Top closure for the head of a soldering robot, over its belt drive and sensors. It keeps out dropped wire and solder, and comes off for service.

Datum: x from the head's middle, y = 0 on the front of the head's back plate, positive to the rear.

- Back plate: top edge from y = 0 to 10, x = ±61.5, with M3 threads 8 deep at x = ±20, y = 5.
- Cover: a U of 1.5 mm stainless sheet, its top edge level with the plate. Outside it measures x = ±63 and reaches y = -121; its front corners have an outer radius of 10. It has no threads.
- The lid is in plain view and within reach of hands.
- Nothing is mounted on it, and it sees no load but a resting hand.
- 200 a year are needed.

With a level edge under it on all four sides, the lid needs no folded rim. A flat piece of 1.5 mm stainless 304, laser-cut and tumbled to take off the burr, is enough. It matches the cover beside it and needs no paint that hot solder could mark.

The outline is flush with the cover: 126 mm wide, from y = -121 to 10, with 10 mm radii at the front corners. A smaller plate would show the raw edge of the cover, and an overhang would catch sleeves.

Two 3.4 mm holes at x = ±20 take M3 screws into the back plate. The front is not screwed down, because the cover has no threads there. It rests on the cover's edge, so a hand pressing on it is carried, though a pull upward at the front would flex it.

CAD program (FreeCAD, mm):

```python
"""Head lid."""

import FreeCAD as App
import Part
from FreeCAD import Vector


def grid(xs, ys):
    return [(x, y) for x in xs for y in ys]


CLEAR = {3: 3.4, 4: 4.5, 5: 5.5, 6: 6.6, 8: 9}  # ISO 273
THIN = 1.5
Z_PLATE_T = 10
HEAD_HALF, HEAD_FRONT, HEAD_RADIUS = 63, -121, 8.5
LID_SCREWS = grid((-20, 20), (Z_PLATE_T / 2,))

plate = Part.makeBox(2 * HEAD_HALF, Z_PLATE_T - HEAD_FRONT, THIN, Vector(-HEAD_HALF, HEAD_FRONT, 0))
corners = [
    e for e in plate.Edges
    if abs(e.CenterOfMass.y - HEAD_FRONT) < 0.01 and abs(e.Length - THIN) < 0.01
]
plate = plate.makeFillet(HEAD_RADIUS + THIN, corners)

for x, y in LID_SCREWS:
    plate = plate.cut(Part.makeCylinder(CLEAR[3] / 2, THIN + 2, Vector(x, y, -1)))

result = plate
Part.show(result)
```
